Leads air from a shaking fin pack to a fixed fan at the rear of a bench instrument. Datum: centre of the fan's inlet face; distances along its axis; mm.
- Fan: 80 × 80, M4 screws on a 71.5 square, each closed by a nut 7 across flats on this part.
- Fin pack: end face 76.4 wide and 29 high, its centre 7.6 above the axis. It runs on a circle of 1.5 radius, sideways and along the axis, and comes as near as 22.5 to the fan.
- The part must never touch the fins, and should draw as little air as possible past them.
- Warm air up to about 60 °C, mains wiring nearby: flame-rated.
- 1,500 a year.

The fins move and the fan doesn't, so the duct is fixed to the fan and stops short of the fins. Its length of 21.5 mm leaves a 1 mm gap at the closest point. Half a turn later the gap is 4 mm, and on average it is 2.5 mm: along the mouth's edge of 194 mm that makes about 485 mm², nearly a quarter of the mouth's own area. So stray air is not low, and the fins' cooling must be reckoned without it. A longer duct would gain little, because the 3 mm of travel remains, and it would come too near the fins.

The mouth is 73 × 29 mm. With 1.5 mm of movement to each side it sweeps 76 mm, still within the 76.4 mm pack, so it always faces fins.

At the fan the passage is 76 mm square with corners of 26 mm radius. The large corners leave room on the flange for the nuts. The mouth is offset upward by 7.6 mm to meet the fins.

Flame-rated PC-ABS is moulded over a core that draws out toward the fan. The side walls are 1.8 mm. Top and bottom measure 3 mm at the mouth, because they slope steeply: square to the slope, the bottom is only 1.7 mm.

The part in build123d (millimetres):

```python
"""Air duct."""

from build123d import *

FAN = 80
FAN_PITCH = 71.5
DUCT_L, DUCT_IN, DUCT_OUT, DUCT_RISE = 21.5, (76, 76), (73, 29), 7.6
THIN = 2


def prism(size, radius, z, height, taper=0, at=((0, 0),), mode=Mode.ADD):
    """A rounded rectangle, or a circle of that diameter, extruded from z at each place; with taper it narrows on its way."""
    with BuildPart() as one:
        with BuildSketch():
            RectangleRounded(*size[:2], radius) if radius else Circle(size / 2)
        extrude(amount=abs(height))
        if taper:
            draft(one.faces().filter_by(Axis.Z, reverse=True), Plane.XY, taper)
    add([Pos(x, y, z) * Rot(X=180 * (height < 0)) * one.part for x, y in at], mode=mode)


def grown(size, by):
    return size[0] + 2 * by, size[1] + 2 * by


def funnel(z, root, mouth):
    """From the fan's face to the fins, with so much added at each end."""
    with BuildPart() as form:
        with BuildSketch(Plane.XY.offset(z)):
            RectangleRounded(*grown(DUCT_IN, root), 26 + root)
        with BuildSketch(Plane.XY.offset(DUCT_L)), Locations((0, DUCT_RISE)):
            RectangleRounded(DUCT_OUT[0] + 2 * root, DUCT_OUT[1] + 2 * mouth, 6 + root)
        loft(ruled=True)
    return form.part


outside, room = funnel(THIN, 1.8, 3), funnel(0, 0, 0)
with BuildPart() as duct:
    prism((FAN + 2, FAN + 2), 5, 0, THIN)
    with GridLocations(FAN_PITCH, FAN_PITCH, 2, 2):
        Hole(2.25)
    add(outside)
    add(room, mode=Mode.SUBTRACT)

result = duct.part
```
